A prosthetic leg's alignment pyramids screw into their seats by an M20 × 1.5 stud. Each has four side faces, which must come square to the leg when the thread is tight. Design the spacer that goes under the pyramid and sets where it stops.

About the stud's axis: the pyramid's foot is a flat ring of 38 mm outside diameter, and the seat is flat and as wide, but the shortest one reaches only 17 mm ahead of the axis and 16.5 mm behind it. The 20 mm thread must pass through the spacer. Two 4 mm locking pins cross it, opposite each other on a radius of 14.5 mm. Any of the four faces may point forward. The nominal gap between foot and seat is 0.5 mm.

Worst load is a landing of 4 kN with 450 Nm of bending. The joint gets wet, also with sea water. We use 3,000 a year.

One turn of the thread is 1.5 mm, so 0.01 mm of thickness turns the pyramid by 2.4°. With four equal faces the correction never exceeds 45°, or 0.19 mm. A range of 0.31 to 0.69 mm about the nominal 0.5 mm therefore covers every pyramid.

That calls for grinding to size at assembly. Blanks are laser-cut from 0.8 mm hard 301 stainless and ground on both faces; the middle size is 0.5 mm.

The ring is 38 mm outside, like the pyramid's foot, and 20.4 mm inside, to pass the thread. On the shortest seat, and less the two pin holes, its section modulus is about 4,400 mm³, so 450 Nm gives 102 MPa at the edge, and the 4 kN adds 5.5 MPa. Hard stainless bears that without setting, which would loosen the stud.

Two holes of 4.4 mm clear the pins by 0.2 mm all round, so the pins locate in the seat and not in the shim.

The model, in FreeCAD:

```python
"""Timing shim."""

import math
import FreeCAD as App
import Part
from FreeCAD import Vector

DOME_D = 38
STUD_D = 20
TIMING_T = 0.5
STUD_PIN_R = 14.5
STUD_PIN_HOLE = 4.1


def polar(r, angle):
    return r * math.cos(math.radians(angle)), r * math.sin(math.radians(angle))


SPANNER_HOLES = [polar(STUD_PIN_R, angle) for angle in (45, 135, 225, 315)]
STUD_PINS = SPANNER_HOLES[::2]

part = Part.makeCylinder(DOME_D / 2, TIMING_T)
part = part.cut(Part.makeCylinder(STUD_D / 2 + 0.2, TIMING_T))
for x, y in STUD_PINS:
    part = part.cut(Part.makeCylinder((STUD_PIN_HOLE + 0.3) / 2, TIMING_T, Vector(x, y, 0)))

result = part
Part.show(result)
```
